Cover the wheel of a small boat trailer against spray and stones.

- Datum: the wheel's centre with the trailer empty, and the side rail's upright outer face.
- The tyre is 420 mm across and 122 mm wide, its middle 127 mm outboard of the rail's face. It rises 74 mm on bumps and needs 15 mm of clearance all round.
- Two brackets, 3 mm thick, lie on the rail's face, one ahead of the axle and one behind. An M8 bolt passes through each at 234 mm from the axle and 163 mm above the wheel's centre. The cover joins the brackets' outer faces.
- Nothing may reach more than 360 mm outboard of the rail's face.
- Outdoors, with salt water and road grit; no sharp edge where people pass.
- One design for both sides, 2,000 a year.

The tyre at full bump sets the radius. The fender's arc has a 325 mm outside radius, centred 15 mm below the standing wheel's centre. The raised tyre reaches 15 + 74 + 210 = 299 mm from there, and the inside is at 323.5, which leaves 24 mm.

It is 220 mm wide. With its inner wall on the brackets, the tyre has 61 mm inboard and 33 mm outboard.

I draw it from 1.5 mm DC01: a laser-cut blank pressed over a punch, trimmed, pierced and galvanised with its brackets. The 20 mm corners suit the drawing and round off the outside; the trimmed edges must be deburred before galvanising. A 45 mm lip down each side stiffens the thin skin. The inner lip also gives the brackets a flat to be welded to, and holds the two 9 mm bolt holes, 294 mm from the arc's centre.

CAD program (CadQuery, mm):

```python
"""Fender. Origin at the arc's centre, 15 mm below the standing wheel's, and at mid-width, 113 mm outboard of the rail's face; z is up and the rail lies toward -y."""

import cadquery as cq

SIDES = (-1, 1)
HALF_INCH = 25.4 / 2
CLEAR = {6: 6.6, 8: 9, 10: 11, HALF_INCH: 13.5}  # clearance holes, ISO 273
RAIL = (38.1, 76.2, 2.5, 5)
TOP = 395
MID = TOP - RAIL[1] / 2
FENDER_R, FENDER_W, FENDER_T, FENDER_LIP, FENDER_CORNER = 325, 220, 1.5, 45, 20
FENDER_Z, FENDER_END, FENDER_BOLTS, FENDER_BOLT_Z = TOP - 200, 120, (234, 336), 16


def fender_form(inset):
    """The solid that the fender's skin covers, inset from its outside; the axis is y."""
    width = FENDER_W - 2 * inset
    return (
        cq.Workplane("XZ", origin=(0, width / 2, 0))
        .circle(FENDER_R - inset)
        .extrude(width)
        .edges("%CIRCLE")
        .fillet(FENDER_CORNER - inset)
    )


opening = cq.Workplane("XZ").circle(FENDER_R - FENDER_LIP).extrude(FENDER_W, both=True)
upper = cq.Workplane("XY", origin=(0, 0, FENDER_END)).box(
    3 * FENDER_R, 2 * FENDER_W, 2 * FENDER_R, centered=(True, True, False)
)
bolt_holes = (
    cq.Workplane("XZ", origin=(0, 0, MID + FENDER_BOLT_Z - FENDER_Z))
    .pushPoints([(way * FENDER_BOLTS[0], 0) for way in SIDES])
    .circle(CLEAR[8] / 2)
    .extrude(FENDER_W)
)

fender = (
    fender_form(0)
    .cut(fender_form(FENDER_T))
    .cut(opening)
    .intersect(upper)
    .cut(bolt_holes)
)

result = fender
```
